This panel closes one side of a robot cart used in hotels and clinics, where it is knocked and wiped with disinfectant. Measured behind the cart's front face and above the floor, its outline follows the neighbouring covers, with corners and radii (0, 226, R25), (0, 742, R170), (260, 908, R120), (470, 908, R30), (600, 832, R20), (597, 754, R20), (425, 716, R140), (425, 226, R25), (348, 161, R100) and (77, 161, R100), their edges lying 136 mm from the cart's middle plane; M4 threads wait behind its front and rear edges at heights 305 and 495, 142.5 mm from that plane. Two posts with M6 threads for a handle end 155 mm from the plane at (308, 838) and (472, 838), a 54 mm stop-button cup sits at (201, 741), and 200 panels are needed a year.

A panel about 600 × 750 mm at 200 a year suits vacuum forming: one single-sided tool, where an injection mould this size would never pay back. The sheet is ABS V0, taken as 3 mm after forming.

The shell is only 25.4 mm deep, so the sheet stretches little. Its sides have 3° of draft, and an 11 mm bevel with 6 mm roundings leaves no sharp corner to chip.

The outer face stands 162 mm from the middle plane. A dish 4 mm deep brings the sheet's inside to 162 − 4 − 3 = 155 mm, onto the posts. The handle's screws therefore clamp the skin against steel, and a pull doesn't bend the panel. Those holes are 8 mm for M6, because formed sheet varies.

A 54.4 mm hole takes the stop cup. Four 4.5 mm holes in the rim take screws, so the panel comes off only with a tool.

The model, in CadQuery:

```python
"""Near side shell."""

import math
import cadquery as cq

CLEAR = {2: 2.2, 2.5: 2.9, 3: 3.4, 4: 4.5, 5: 5.5, 6: 6.6, 8: 9}
CART_MID = 147.5
PROFILE = [(-65, 226, 25), (-65, 742, 170), (195, 908, 120), (405, 908, 30), (535, 832, 20), (532, 754, 20), (360, 716, 140), (360, 226, 25), (283, 161, 100), (12, 161, 100)]
BAND_W = 272
SEAM = 0.6
SIDE_Y, SIDE_BEVEL, SIDE_EDGE, SIDE_DRAFT, FORMED = 162, 11, 6, 3, 3
HANDLE_DISH, DISH_EDGE = (212, 50, 4), 4
HANDLE_AT = (325, 838)
HANDLE_SPAN = 164
STOP_AT = (136, 741)
STOP_CUP = (54, 24, 62)
TUBE = 30
SHELVES = (320, 510)
HANDLE_HOLE = 8
SHELL_SCREWS = 285


def sin(degrees):
    return math.sin(math.radians(degrees))


def cos(degrees):
    return math.cos(math.radians(degrees))


def tan(degrees):
    return math.tan(math.radians(degrees))


def corner_arcs(corners, inset=0.0):
    """Start, middle and end of each corner's arc, moved to the right of the way by inset."""
    out, n = [], len(corners)
    for k, (x, y, radius) in enumerate(corners):
        here = cq.Vector(x, y)
        before = (here - cq.Vector(*corners[k - 1][:2])).normalized()
        after = (cq.Vector(*corners[(k + 1) % n][:2]) - here).normalized()
        turn = math.atan2(before.cross(after).z, before.dot(after))
        halfway = (before + after).normalized()
        here = here + cq.Vector(halfway.y, -halfway.x) * (inset / math.cos(turn / 2))
        radius += math.copysign(1, turn) * inset
        leg = radius * abs(math.tan(turn / 2))
        middle = here + (after - before).normalized() * (radius / math.cos(turn / 2) - radius)
        out.append([(p.x, p.y) for p in (here - before * leg, middle, here + after * leg)])
    return out


def outline(arcs):
    """The closed wire through a run of corner arcs."""
    path = cq.Workplane("XY").moveTo(*arcs[-1][2])
    for start, middle, end in arcs:
        path = path.lineTo(*start).threePointArc(middle, end)
    return path.close()


SIDE_FOOT = BAND_W / 2 + SEAM
SIDE_DEPTH = SIDE_Y - SIDE_FOOT


def dish_edges(z):
    """Selects the edges of the handle's dish that lie at height z."""
    x, y = HANDLE_AT
    dx, dy = HANDLE_DISH[0] / 2 + 5, HANDLE_DISH[1] / 2 + 5
    return cq.selectors.BoxSelector((x - dx, y - dy, z - 0.1), (x + dx, y + dy, z + 0.1))


def side_form(inset):
    """A side shell's outside, or with inset the tool that it is formed on."""
    slant = inset * (2 - math.sqrt(2))
    length, width, depth = HANDLE_DISH
    top = SIDE_DEPTH - inset
    body = (
        outline(corner_arcs(PROFILE, inset))
        .extrude(top, taper=SIDE_DRAFT)
        .faces(">Z")
        .edges()
        .chamfer(SIDE_BEVEL - slant)
    )
    body = body.edges().filter(
        lambda e: e.Center().z > 1 and abs(e.startPoint().z - e.endPoint().z) < 0.01
    ).fillet(SIDE_EDGE - inset)
    dish = (
        cq.Workplane("XY", origin=(*HANDLE_AT, top))
        .slot2D(length + inset * 0.8, width + inset * 0.8)
        .extrude(-depth, taper=45)
    )
    return (
        body.cut(dish)
        .edges(dish_edges(top))
        .fillet(DISH_EDGE + FORMED - inset)
        .edges(dish_edges(top - depth))
        .fillet(DISH_EDGE + inset)
    )


HANDLE_SPOTS = [(HANDLE_AT[0] + k * HANDLE_SPAN / 2, HANDLE_AT[1]) for k in (-1, 1)]


def rim_holes():
    """Four screws hold a side shell's rim to the cross tubes, so that it comes off only with a tool"""
    high = SHELL_SCREWS / 2 - SIDE_FOOT
    out = PROFILE[7][0] - CART_MID - high * tan(SIDE_DRAFT)
    return [
        cq.Workplane(
            cq.Plane(
                origin=(CART_MID + end * out, z - TUBE / 2, high),
                xDir=(0, 1, 0),
                normal=(-end * cos(SIDE_DRAFT), 0, -sin(SIDE_DRAFT)),
            )
        )
        .circle(CLEAR[4] / 2)
        .extrude(FORMED, both=True)
        for end in (-1, 1)
        for z in SHELVES
    ]


def make_side_shell():
    """x = 0 lies 65 mm behind the cart's front face, y is the height above the floor, and z runs outward from 136.6 mm off the cart's middle plane."""
    handle_holes = cq.Workplane("XY").pushPoints(HANDLE_SPOTS).circle(HANDLE_HOLE / 2).extrude(SIDE_DEPTH)
    stop_hole = cq.Workplane("XY").center(*STOP_AT).circle((STOP_CUP[0] + 0.4) / 2).extrude(SIDE_DEPTH)
    shell = side_form(0).cut(side_form(FORMED)).cut(handle_holes).cut(stop_hole)
    for hole in rim_holes():
        shell = shell.cut(hole)
    return shell


result = make_side_shell()
```
